A light steel wheel has a thin flat disc that would flex sideways, and a cone on each face is to brace it against the hub. On the wheel's axis, the hub's end face is a ring from 32 to 40 mm diameter, 28 mm outside the disc's face. A 32 mm bearing must go in and out through the cone. The disc is flat out to 156 mm diameter, where the rim's well begins. Sideways the tyre takes about 150 N at 168 mm radius. Both edges are welded. With two wheels a machine, that makes 1,200 a year, outdoors under paint.

At 1,200 a year a press tool is hard to pay for, while spinning needs only a simple mandrel. I use 2 mm DC01, a soft sheet that spins and welds well.

The inner flat lies on the hub's end face. Its hole is 36 mm. The bearing would pass a 33 mm hole too, but only 0.5 mm of the ring would be bare inside it, and a weld there would stand in the bearing's way. At 36 mm a 1.5 mm fillet ends at 33 mm diameter, and the sheet still lies on just over 1 mm of the ring. From 40 mm diameter the wall slopes outward, 28 mm down over 46 mm of radius, to a flat flange that lies on the disc. The flange ends at 152 mm diameter, inside the flat part of the disc. The bend at the hub has a 3 mm radius on the mandrel's side. In the hollow at the flange that would leave only 1 mm on the roller's side, too sharp for a roller, so the mandrel's radius there is 5 mm, which leaves the roller 3 mm.

The tyre's 25 N m sideways moment now goes into two cones that meet the hub 60 mm apart, as a push and a pull of about 0.4 kN, instead of bending one thin disc.

The model, in CadQuery:

```python
"""Hub cone, about the wheel's axis. z runs from its outer end towards the disc: the hub's end face lies at z = 2, the disc's face at z = 30."""

import math
import cadquery as cq

DISC = 2
CONE = [(0, 0), (20, 0, 3), (66, 28, 5), (76, 28)]  # the mandrel's line; its hollow at the flange leaves the roller a radius of 3


def spun_sheet(line, t, hole):
    """Sheet of thickness t spun over a mandrel's line, which lies above and inside it."""
    _, (x1, z1, r1), (x2, z2, r2), (rim, _) = line
    slope = math.atan2(z2 - z1, x2 - x1)
    s, c = math.sin(slope), math.cos(slope)
    # centres of the two bends, shared by both sides of the sheet
    ax, az = x1 - r1 * math.tan(slope / 2), z1 + t + r1
    bx, bz = x2 + r2 * math.tan(slope / 2), z2 + t - r2
    inner, outer = r2 - t, r1 + t
    return (
        cq.Workplane("XZ")
        .moveTo(hole / 2, z1 + t)
        .lineTo(ax, z1 + t)
        .tangentArcPoint((ax + r1 * s, az - r1 * c), relative=False)
        .lineTo(bx - r2 * s, bz + r2 * c)
        .tangentArcPoint((bx, z2 + t), relative=False)
        .lineTo(rim, z2 + t)
        .lineTo(rim, z2)
        .lineTo(bx, z2)
        .tangentArcPoint((bx - inner * s, bz + inner * c), relative=False)
        .lineTo(ax + outer * s, az - outer * c)
        .tangentArcPoint((ax, z1), relative=False)
        .lineTo(hole / 2, z1)
        .close()
        .revolve(360, (0, 0, 0), (0, 1, 0))
    )


def make_hub_cone():
    return spun_sheet(CONE, DISC, 36)  # the hole leaves room on the hub's end face for a 1.5 fillet, clear of the bearing


result = make_hub_cone()
```
